In a robot that plucks a kalimba, the instrument and its motor supports must keep their places relative to each other on the lid of a box. This flat part sets those places. Build one a year.

X and Y are from the middle of its front edge, Y rearward.

- The kalimba, 79 mm wide in front and 96 mm long, lies on top with its front edge at Y 0. Its underside must be 4 mm above the lid.
- Two 6 mm dowels pass through at (0, 20) and (0, 80).
- Three blocks stand on the lid itself and must be held from shifting: one of 32 x 30 mm (X by Y), centred on (-1, 149), and two of 14 x 18 mm, centred on (-42.2, 105.3) and (44.3, 135.8), with their 14 mm sides turned 50° and 6° from X.
- The part lies askew on the lid, whose rear edge runs beneath it through (0, 156.4) and (56, 132.7). About a quarter of the rear block and two fifths of the right one stand out beyond that edge. The part's front left corner juts out over the lid's front edge too.
- None of this has to come apart again. Loads are a few newtons. Dry rooms.

The part is a locating template that stays in the product, so accurate openings matter more than strength. Laser-cut MDF gives them in one operation, and a 4 mm sheet sets the kalimba's height without further work.

The outline is 112 x 164 mm. The width just encloses the two turned windows: 2.3 mm of rim is left outside the left one and 3.7 mm outside the right. Those rims are thin, and the right one partly overhangs the box, but they carry almost nothing. The length ends flush with the rear block, whose opening is therefore a notch, open to the rear.

Each opening is 0.2 mm larger than its block, so a block drops in by hand and can shift by only 0.1 mm either way, except that glue alone keeps the rear one from moving rearward. The dowel holes are 6.1 mm, close enough to line up the kalimba while the glue sets.

The part in build123d (millimetres):

```python
"""Plate."""

import math
from collections import namedtuple
from build123d import *

BOX_H = 80
PLATE_W, PLATE_L, PLATE_T = 112, 164, 4
PLATE_TOP = BOX_H + PLATE_T
RISER_L, RISER_W, RISER_H = 32, 30, 22
RISER_AT = (-1, PLATE_L - RISER_W / 2)
SEAT_W, SEAT_L, SEAT_H = 18, 14, 11  # a servo stands on its seat, and slides across it with its lug against the seat's front
WINDOW_PLAY = 0.2  # riser and seats stand on the lid, in openings of the plate that place them
DOWEL_Y = (20, 80)
DOWEL_HOLE = 6.1
BODY_H = 20
BODY_TOP = PLATE_TOP + BODY_H
BAR_Y = 77.5
BAR_D = 8
TINE_W = 4.2
TINE_T = 0.91
TINE_PITCH = 9
TINE_RISE = 9
TIP_FACET = {"D5": 2}  # this tine meets its wheel askew, and only so much of its width is cut that way
BAR_Z = BODY_TOP + 2 * TINE_T + BAR_D / 2
VEE_Z = BAR_Z - (BAR_D + TINE_T) / 2 / math.cos(math.radians(TINE_RISE))
TINES = {
    "D5": (-2, 91, 14, [(23, TINE_RISE), (15.5, 58), (6.7, 0)]),
    "D4": (0, 90, 16, [(47, TINE_RISE), (10.4, -8)]),
    "A4": (2, 86, 15, [(27, TINE_RISE), (13, 48), (9.6, 12)]),
    "F4": (1, 269, 12, [(13, TINE_RISE), (30, 25), (10.7, 9)]),
    "E4": (-1, 262, 15.5, [(39, TINE_RISE), (15.6, 1)]),
}
WHEEL_D = 24
WHEEL_T = 4
CAN_D = 28
SHAFT_OFFSET = 8
SHAFT_L = 10
EAR_T = 0.8
EAR_BEND = 0.4  # the lower ear is bent forward with pliers, from the can's rim on, at this inside radius
FOOT_DROP = CAN_D / 2 + EAR_BEND + EAR_T  # its sole, under the can's centre
SERVO_L = 40
SERVO_AXIS = 10
HUB_TOP = {"near servo": 12.5, "far servo": 15.5}  # the two are of different makes
SERVO_Z = BOX_H + SEAT_H + SERVO_L - SERVO_AXIS
Motor = namedtuple("Motor", "z heading side tooth slip stroke overlap tine")
AXES = {
    "near servo": Motor(SERVO_Z, 50, -1, -15, 9, 1, 0.35, "D5"),  # the stiffest tine, met askew, is plucked lightly
    "rear stepper": Motor(BOX_H + RISER_H + FOOT_DROP, -6, -1, 0, -36, -1, 0.6, "D4"),
    "far servo": Motor(SERVO_Z, 186, 1, 13, 7, 1, 0.55, "A4"),
    "far stepper": Motor(BODY_TOP + FOOT_DROP, 193, -1, 22, 15, 1, 0.3, "F4"),  # its tine is met nearly level, at the tooth's full lever, so it is set shallow
    "near stepper": Motor(BODY_TOP + FOOT_DROP, -13, 1, 19, -44, -1, 0.6, "E4"),
}
PLUCKED_BY = {motor.tine: motor for motor in AXES.values()}
STEPPERS, SERVOS = ["rear stepper", "far stepper", "near stepper"], ["near servo", "far servo"]


def tine_corners(note):
    """The middle line of a tine, from its tail through the V to its tip."""
    tail, legs = TINES[note][2:]
    corners = [Vector(tail, 0).rotate(Axis.Z, 180 - TINE_RISE), Vector(0, 0)]
    for length, slope in legs:
        corners.append(corners[-1] + Vector(length, 0).rotate(Axis.Z, slope))
    return [Vector(c.X, 0, c.Y) for c in corners]


def tine_frame(note):
    """On the plate: the corner of a tine's V, with x along the tine."""
    place, heading = TINES[note][:2]
    return Location((place * TINE_PITCH, BAR_Y, VEE_Z), (0, 0, heading))


def tip_frame(note):
    """In a tine: the end of its middle line, with x along the last leg."""
    return Location(tine_corners(note)[-1], (0, -TINES[note][3][-1][1], 0))


def tip_edge(note):
    """The two ends of the edge that the teeth meet, in the tip's frame: the one that is set back, then the foremost."""
    skew = (PLUCKED_BY[note].heading - TINES[note][1]) % 180 - 90
    side, across = math.copysign(1, skew), TIP_FACET.get(note, TINE_W)
    return Vector(-across * math.tan(math.radians(abs(skew))), side * TINE_W / 2), Vector(0, side * (TINE_W / 2 - across))


def wheel_offset(axis):
    """From a stepper's face or a servo's lugs to the back of its wheel."""
    return SHAFT_L - WHEEL_T if axis in STEPPERS else HUB_TOP[axis]


def motor_frame(axis):
    """On the plate, where the teeth overlap the tine: z along the shaft, from the stepper's face or the servo's lugs. A stepper's x points to its tine; a servo's y points up."""
    motor = AXES[axis]
    back, front = tip_edge(motor.tine)
    edge = (tine_frame(motor.tine) * tip_frame(motor.tine) * Pos((back + front) / 2) * Pos(0, 0, -motor.stroke * TINE_T / 2)).position
    along = wheel_offset(axis) + min(WHEEL_T, (back - front).length) / 2
    beside = math.sqrt((WHEEL_D / 2 - motor.overlap) ** 2 - (edge.Z - motor.z) ** 2) + SHAFT_OFFSET * (axis in STEPPERS)
    shaft = Plane((-along, -motor.side * beside, 0), x_dir=(0, motor.side if axis in STEPPERS else 1, 0), z_dir=(1, 0, 0))
    return Location((edge.X, edge.Y, motor.z), (0, 0, motor.heading)) * Location(shaft)


def seat_frame(axis):
    """On the plate: the middle of a servo's seat, with x along the shaft."""
    middle = (motor_frame(axis) * Pos(0, 0, -SEAT_L / 2)).position
    return Location((middle.X, middle.Y, 0), (0, 0, AXES[axis].heading))


with BuildPart() as plate:
    with BuildSketch():
        Rectangle(PLATE_W, PLATE_L, align=(Align.CENTER, Align.MIN))
        with Locations(RISER_AT):  # openings for riser, seats and dowels
            Rectangle(RISER_L + WINDOW_PLAY, RISER_W + WINDOW_PLAY, mode=Mode.SUBTRACT)
        with Locations(*[seat_frame(axis) for axis in SERVOS]):
            Rectangle(SEAT_L + WINDOW_PLAY, SEAT_W + WINDOW_PLAY, mode=Mode.SUBTRACT)
        with Locations(*[(0, y) for y in DOWEL_Y]):
            Circle(DOWEL_HOLE / 2, mode=Mode.SUBTRACT)
    extrude(amount=PLATE_T)

result = plate.part
```
